The rod links an air piston to the end fitting that raises a balancing arm. Zero is the piston's rear face.

- **Piston:** 35 thick, threaded M30 x 2 up to 31, then a recess 31.8 across for a 27 x 3 O-ring.
- **End fitting:** a steel block whose face lies at 563.3, with an M30 x 2 hole 32 deep.
- **Cap:** a bronze bush with a bore of 40.02, and a wiper for a 40 rod. Fully in, the cap's outer face is 33 mm short of the end fitting.

The rod pushes 6 kN in normal work and 14 kN at full supply pressure. The pins at the two ends of the cylinder are up to 1,171 mm apart. The rod must be tightened with a spanner without harm to its sliding surface. 120 are needed a year.

Bronze and a rubber wiper want a hard, smooth surface, so the rod is C45 bar, ground and hard-chromed to 39.95. Forty is also the usual rod for a 160 mm cylinder. Buckling doesn't decide it: even a bare 40 mm bar over the full 1,171 mm would carry 190 kN.

Both ends have M30 x 2 threads and a square shoulder, so the shoulders set the length of 528.3 between piston and end fitting. Behind each thread is a neck 27 across and 4 wide. At the piston it also seats the O-ring. The shoulder takes the push; even if the neck took all 14 kN, it would see only 25 MPa.

Two flats, 36 across and 16 long, lie right behind the outer shoulder. With the rod fully in they are still 17 mm outside the cap, so they never cut the wiper.

The part in OpenSCAD (millimetres):

```openscad
// Piston rod.

$fn = 96;

PIVOT_X = -215;
PIVOT_Z = 1985;
LIFT = 30;
TRUNNION_AT = 1030;
RUN_PLAY = 0.05;
CYL_X = -370;
CYL_Z = 1590;
CYL_REAR = 35;
CYL_L = 572;
CAP_L = 48;
BUMPER_T = 8;
PISTON_L = 35;
ROD_D = 40;
ROD_THREAD = 30;
ROD_END = 28;
ROD_RELIEF = 4;
ROD_FLATS = 36;  // for a spanner
ROD_FLATS_L = 16;
ROD_NECK = 27;
SADDLE_L = 92;
ROD_X = PIVOT_X - TRUNNION_AT * cos(LIFT);
ROD_Z = PIVOT_Z + TRUNNION_AT * sin(LIFT);
CYL_OPEN = norm([ROD_X - CYL_X, ROD_Z - CYL_Z]);
PISTON_AT = CYL_REAR + CYL_L - CAP_L - BUMPER_T - PISTON_L - 0.3;
ROD_L = round((CYL_OPEN - SADDLE_L + ROD_END - PISTON_AT) * 10) / 10;
eps = 0.01;

function toward(from, to, distance) = from + (to - from) / norm(to - from) * distance;

// The sketch of a turned piece from its corners: [diameter, z] or [diameter, z, chamfer].
module half_section(corners) {
    points = [for (c = corners) [c[0] / 2, c[1]]];
    n = len(points);
    polygon([
        for (k = [0 : n - 1])
            for (p = len(corners[k]) > 2
                    ? [for (beside = [points[(k + n - 1) % n], points[(k + 1) % n]])
                        toward(points[k], beside, corners[k][2])]
                    : [points[k]])
                p
    ]);
}

PISTON_THREAD_L = PISTON_L - ROD_RELIEF;

shoulder = ROD_L - ROD_END;

difference() {
    rotate_extrude()
        half_section([
            [0, 1],
            [ROD_THREAD, 1, 1.5],
            [ROD_THREAD, PISTON_THREAD_L],
            [ROD_NECK, PISTON_THREAD_L],
            [ROD_NECK, PISTON_L],
            [ROD_D - RUN_PLAY, PISTON_L, 1],
            [ROD_D - RUN_PLAY, shoulder, 1],
            [ROD_NECK, shoulder],
            [ROD_NECK, shoulder + ROD_RELIEF],
            [ROD_THREAD, shoulder + ROD_RELIEF],
            [ROD_THREAD, ROD_L, 1.5],
            [0, ROD_L]
        ]);
    for (side = [0, 1])
        mirror([side, 0, 0])
            translate([ROD_FLATS / 2, -ROD_D, shoulder - ROD_FLATS_L])
                cube([ROD_D - ROD_FLATS / 2, 2 * ROD_D, ROD_FLATS_L + eps]);
}
```
